This is the right-hand leaf of the low double door on a wet cleaning bench. It closes the cupboard from which the rinsing tank's drain valve is serviced.

Datum: the lower right corner of the opening, seen from the front. The opening is 455 wide and 339 mm high, with 6 mm corner radii. The left leaf's edge stands 228.5 mm from the datum. Two stops behind the opening, one at the top and one at the bottom, have their faces 10 mm behind the front panel's face. The leaf must shut flush.

Two flat hinges have their pins 1 mm inside the right edge, at heights of 73 and 266 mm. Each takes two M4 screws, 13.5 mm from the pin and 28 mm apart. A bow handle has M5 threads 92 mm apart. On the leaf's back, a catch strip for the left leaf covers 202.5 to 242.5 mm from the datum.

The leaf swings 180° by hand, among splashes of dilute ammonia, peroxide and acid. We need 20 a year.

The leaf has to shut flush, hang on two hinges and live with dilute chemicals. It is routed from 10 mm PP sheet, which resists them and needs no mould at 20 a year. The stops lie 10 mm back, so that thickness brings the front flush. It also gives the M4 hinge screws 10 mm of thread.

At 224.5 x 335 mm the leaf keeps 2 mm to the opening and to the other leaf. Its corners have a 4 mm radius. Square ones would come within 0.4 mm of the opening's 6 mm corners.

The leaf weighs 22.45 x 33.5 x 1 cm x 0.905 g/cm³ = 0.68 kg. With its middle 113 mm from the pins and the hinges 193 mm apart, the upper hinge is pulled by 6.7 x 113/193 = 4 N.

The handle's two 5.5 mm holes stand 32 mm from the free edge, far from the hinges for an easy pull. There the 9.5 mm screw heads still clear the catch strip by 3 mm.

The part in OpenSCAD (millimetres):

```openscad
// Low right door.

$fn = 96;

WALL = 10;  // polypropylene sheet
CORNER = 4;  // radius of the leaf's outer corners
GAP = 2;  // round doors and loose panels
OPENING = [95, 550, 96, 435];  // x from, x to, z from, z to
HINGE_HOLES = [27, 28];
HINGE_IN = 73;
HANDLE_HOLES = 92;
HANDLE_AT = [33, 265];  // from the meeting line; height
CLEAR = 5.5;  // clearance hole for M5
HINGE_D = 4;
eps = 0.01;

function middle(span) = [(span[0] + span[1]) / 2, (span[2] + span[3]) / 2];
function extent(span) = [span[1] - span[0], span[3] - span[2]];

meeting = middle(OPENING)[0];
span = [meeting + GAP / 2, OPENING[1] - GAP, OPENING[2] + GAP, OPENING[3] - GAP];

hinge_x = OPENING[1] - GAP / 2 - HINGE_HOLES[0] / 2;
hinge_holes = [
    for (z = [OPENING[2] + HINGE_IN, OPENING[3] - HINGE_IN], k = [-1, 1])
        [hinge_x, z + k * HINGE_HOLES[1] / 2]
];
handle_holes = [
    for (k = [-1, 1])
        [meeting + HANDLE_AT[0], HANDLE_AT[1] + k * HANDLE_HOLES / 2]
];

module area(span, radius) {
    translate(middle(span))
        offset(r = radius)
            square(extent(span) - 2 * [radius, radius], center = true);
}

module holes(places, d) {
    for (p = places)
        translate([p[0], p[1], -eps])
            cylinder(d = d, h = WALL + 2 * eps);
}

// The door is drawn in the cabinet's coordinates: x from the cabinet's middle, z from the floor.
// It then lies on its back about its own middle, with y up the door and its front at z = WALL.
translate(-[middle(span)[0], middle(span)[1], 0])
    difference() {
        linear_extrude(WALL)
            area(span, CORNER);
        holes(hinge_holes, HINGE_D);
        holes(handle_holes, CLEAR);
    }
```
